Each suction cup of a sheet lifter hangs from a sprung stem with a ball joint. Heights are above the ball's centre, with the stem at rest.

- Socket: 24.2 mm. Its nut has a 20.5 mm hole, ends at 9 mm, and is slipped over the stem from the top. The cup tilts 12° every way.
- Guide: 12 mm bore, underside at 63.6 mm, top at 123.6.
- Landing spring: 18 mm outside, 14.8 inside, 46 long, pressing up on the guide's underside.
- Load spring: 13 mm bore, standing in the guide's top and reaching to 137.6 mm. There it carries a washer with a 10.5 mm hole, held by an M10 lock nut.
- Travel: 20 mm up to a solid stop, 14 mm down.
- Pull: 690 N.
- Oil, scale and damp; the guide is not lubricated.
- 960 a year.

Everything but two spanner flats is round and on one axis, so the stem is turned in one piece with its ball. Stainless 303 cuts freely and needs no coating that the guide would wear off.

The ball is 24 mm. Above it a 16 mm shank leaves room in the nut's 20.5 mm hole for 12° of tilt. A 19 mm collar seats the landing spring at 17.6 mm, and is still small enough for the nut to pass over.

Inside that spring the stem is 14 mm up to 43.6 mm. That shoulder meets the guide after 20 mm of rise, before the spring has to act as a stop. From there an 11.9 mm neck slides in the guide up to 137.6 mm, where the washer sits on its end.

Round all over, the stem would have nothing to hold it by, and it would spin in its socket with the lock nut. So the 19 mm collar has two flats, 17 mm across, for a spanner, which has 8.6 mm of height between the socket's nut and the landing spring; the spring still seats on what is left.

The M10 thread's relief, 7.7 mm across, is the weakest section, and 690 N gives only 15 MPa there. A centre hole in the threaded end supports the slender side on the lathe.

CAD program (CadQuery, mm):

```python
"""Cup stem."""

from math import radians, tan
import cadquery as cq

BARREL_Z = 1005
MOUNT_T = 12
HUB_BOX_Z = BARREL_Z + MOUNT_T
SEAT_T = 12
SPINE = 60
SPINE_Z = HUB_BOX_Z + SEAT_T + SPINE / 2
SLEEVE = 70
SLIDE = 50
SLEEVE_WALL = 4
SLEEVE_Z = SPINE_Z + (SLEEVE - SPINE) / 2 - SLEEVE_WALL
BAR = 40
BAR_Z = SLEEVE_Z - (SLEEVE + BAR) / 2
SLIDE_PLAY = (SLIDE - BAR) / 2 - SLEEVE_WALL
GUIDE_H = 60
GUIDE_TOP = BAR_Z - SLIDE_PLAY + SLIDE / 2
CUP_H = 22
CUP_Z = 845
CUP_SQUEEZE = 0.6
CUP_HUB_H = 39
CUP_HUB_Z = CUP_Z + CUP_H - CUP_SQUEEZE
BALL_Z = CUP_HUB_Z + CUP_HUB_H
STEM_BALL, STEM_D, STEM_COLLAR_D, STEM_COLLAR_Z, STEM_STOP_D, STEM_NECK_D = 24, 16, 19, 14, 14, 11.9
STEM_THREAD, STEM_THREAD_L, STEM_RELIEF_D = 10, 17, 7.7
STEM_FLATS = 17  # across the collar, for the spanner that holds the stem against the lock nut
STEM_UP, STEM_DOWN = 20, 14  # against the landing spring, and against the load spring that shares the sheet among the cups
STEM_L = GUIDE_TOP + STEM_DOWN - BALL_Z
SPRING_L = 46
RELIEF = 3
EDGE = 0.5
CENTRE = 3


def centre_hole(depth):
    """The 60 degree seat of the lathe's centre, into -z."""
    cone = cq.Solid.makeCone(0, depth * tan(radians(30)), depth, pnt=cq.Vector(0, 0, -depth))
    return cq.Workplane(obj=cone)


STEM_SEAT = GUIDE_TOP - GUIDE_H - SPRING_L - BALL_Z
STEM_STOP = GUIDE_TOP - GUIDE_H - STEM_UP - BALL_Z
STEM_END = STEM_L + STEM_THREAD_L

shank = (
    cq.Workplane("XZ")
    .polyline([
        (0, 0),
        (STEM_D / 2, 0),
        (STEM_D / 2, STEM_COLLAR_Z),
        (STEM_COLLAR_D / 2, STEM_COLLAR_Z),
        (STEM_COLLAR_D / 2, STEM_SEAT - 0.3),
        (STEM_COLLAR_D / 2 - 0.3, STEM_SEAT),
        (STEM_STOP_D / 2, STEM_SEAT),
        (STEM_STOP_D / 2, STEM_STOP),
        (STEM_NECK_D / 2, STEM_STOP),
        (STEM_NECK_D / 2, STEM_L - 0.3),
        (STEM_NECK_D / 2 - 0.3, STEM_L),
        (STEM_RELIEF_D / 2, STEM_L),
        (STEM_RELIEF_D / 2, STEM_L + RELIEF),
        (STEM_THREAD / 2, STEM_L + RELIEF),
        (STEM_THREAD / 2, STEM_END - 2 * EDGE),
        (STEM_THREAD / 2 - 2 * EDGE, STEM_END),
        (0, STEM_END),
    ])
    .close()
    .revolve(360, (0, 0, 0), (0, 1, 0))
)

flats = (
    cq.Workplane("XY", origin=(0, 0, STEM_COLLAR_Z))
    .pushPoints([(0, s * (STEM_FLATS + STEM_COLLAR_D) / 2) for s in (-1, 1)])
    .box(STEM_COLLAR_D, STEM_COLLAR_D, STEM_SEAT - STEM_COLLAR_Z, centered=(True, True, False))
)

stem = (
    cq.Workplane("XY")
    .sphere(STEM_BALL / 2)
    .union(shank)
    .cut(flats)
    .cut(centre_hole(CENTRE).translate((0, 0, STEM_END)))
)

result = stem
```
